A small camera in the nose of a racing quadcopter has to tilt from level to 35 degrees up, and go no further either way. Design the bracket that hangs it from the roof.

Take the tilt axis as the datum, in mm. The roof's underside is 6.5 above it. The roof is 1.5 thick, with 2.4 holes 10 to either side of the centre line, in rows 4 apart, so that the camera can be moved. The camera's fork has cheeks 4.4 apart that are squeezed by an M2.5 screw on the axis. The floor between them is flat, 3.25 below the axis, and reaches 4.5 fore and aft. On one cheek a nut housing of 4.2 radius turns about the axis, out to 5.8 from the centre line.

The camera and fork weigh 14 g and hang 15 below the axis; allow 20 g of shock. We build 3,000 a year.

The shock is 0.014 x 9.81 x 20 = 2.7 N. At 15 mm that makes 41 N mm, or about 10 N on a stop whose edge is 4.3 from the axis. Glass-filled nylon carries this easily, and a mould gives tongue, stops and bosses in one piece.

The tongue is about 4.4 wide, so the cheeks close on it and hold the tilt by friction. Its underside is the stop: a level flat behind the axis meets the fork's floor at 0 degrees, and a flat sloping 35 degrees in front meets it at full tilt. A round of 3.2 radius joins them and lets the floor roll past.

The flange against the roof is 2 thick, which leaves 0.3 over the nut housing. It deepens to 3.2 only at two bosses, 10 out, beyond the housing's reach. They hold M2 brass inserts, so the screws go in from above the roof and the bracket can change rows often. A slide forms the 2.7 pivot hole.

The model, in FreeCAD:

```python
"""Camera hanger."""

import math
import FreeCAD as App
import Part
from FreeCAD import Vector

PLATE_T = 1.5
BOTTOM_Z = 5.5
CAGE_H = 56
FLOOR_Z = BOTTOM_Z + PLATE_T
ROOF_Z = FLOOR_Z + CAGE_H
DRAFT = 0.6
INSERT_D = 3
HANGER_X = 10
TILT_MAX = 35
PIVOT_Z, PIVOT_D, KNUCKLE_R = 56.5, 2.7, 3.2
TONGUE_W = 4.4
STOP_L = 4.5  # reach of the tilt stops from the pivot


def rectangle(length, width, z):
    x, y = length / 2, width / 2
    return Part.makePolygon(
        [Vector(-x, -y, z), Vector(x, -y, z), Vector(x, y, z), Vector(-x, y, z), Vector(-x, -y, z)]
    )


def rounded_rectangle(length, width, radius, z):
    x, y = length / 2 - radius, width / 2 - radius
    arcs = [
        Part.makeCircle(radius, Vector(cx, cy, z), Vector(0, 0, 1), 90 * i, 90 * i + 90)
        for i, (cx, cy) in enumerate([(x, y), (-x, y), (-x, -y), (x, -y)])
    ]
    edges = []
    for i, arc in enumerate(arcs):
        following = arcs[(i + 1) % 4]
        edges += [arc, Part.makeLine(arc.Vertexes[-1].Point, following.Vertexes[0].Point)]
    return Part.Wire(edges)


top, steep = ROOF_Z - PIVOT_Z, math.radians(TILT_MAX)
slope = math.tan(math.radians(DRAFT))
touch = (-KNUCKLE_R * math.sin(steep), -KNUCKLE_R * math.cos(steep))
nose = (touch[0] - STOP_L * math.cos(steep), touch[1] + STOP_L * math.sin(steep))

# tongue; its two flats are the tilt stops
outline = [(0, -KNUCKLE_R), (STOP_L - 0.2, -KNUCKLE_R), (STOP_L, top), (nose[0] - 0.2, top), nose, touch]
points = [Vector(-TONGUE_W, y, z) for y, z in outline]
middle = Vector(-TONGUE_W, -KNUCKLE_R * math.sin(steep / 2), -KNUCKLE_R * math.cos(steep / 2))
edges = [Part.makeLine(a, b) for a, b in zip(points, points[1:])]
edges.append(Part.Arc(points[-1], middle, points[0]).toShape())
tongue = Part.Face(Part.Wire(edges)).extrude(Vector(2 * TONGUE_W, 0, 0))

depth = top + 2 * KNUCKLE_R
width, length = TONGUE_W + 0.08, 3 * STOP_L
inset = depth * slope
wedge = Part.makeLoft(
    [rectangle(width, length, top), rectangle(width - 2 * inset, length - 2 * inset, top - depth)],
    True,
    True,
)
tongue = tongue.common(wedge)

length, width = 2 * HANGER_X + 8, 2 * STOP_L + 0.4
inset = 2 * slope
plate = Part.makeLoft(
    [
        rounded_rectangle(length, width, 4, top),
        rounded_rectangle(length - 2 * inset, width - 2 * inset, 4 - inset, top - 2),
    ],
    True,
    True,
)

down = Vector(0, 0, -1)
places = [Vector(-HANGER_X, 0, top), Vector(HANGER_X, 0, top)]
bosses = [Part.makeCone(3, 3 - 3.2 * slope, 3.2, p, down) for p in places]
hanger = plate.multiFuse([tongue] + bosses).removeSplitter()

for p in places:
    hanger = hanger.cut(Part.makeCylinder(INSERT_D / 2, 3.2, p, down))
hanger = hanger.cut(
    Part.makeCylinder(PIVOT_D / 2, 2 * TONGUE_W, Vector(-TONGUE_W, 0, 0), Vector(1, 0, 0))
)

result = hanger.removeSplitter()
Part.show(result)
```
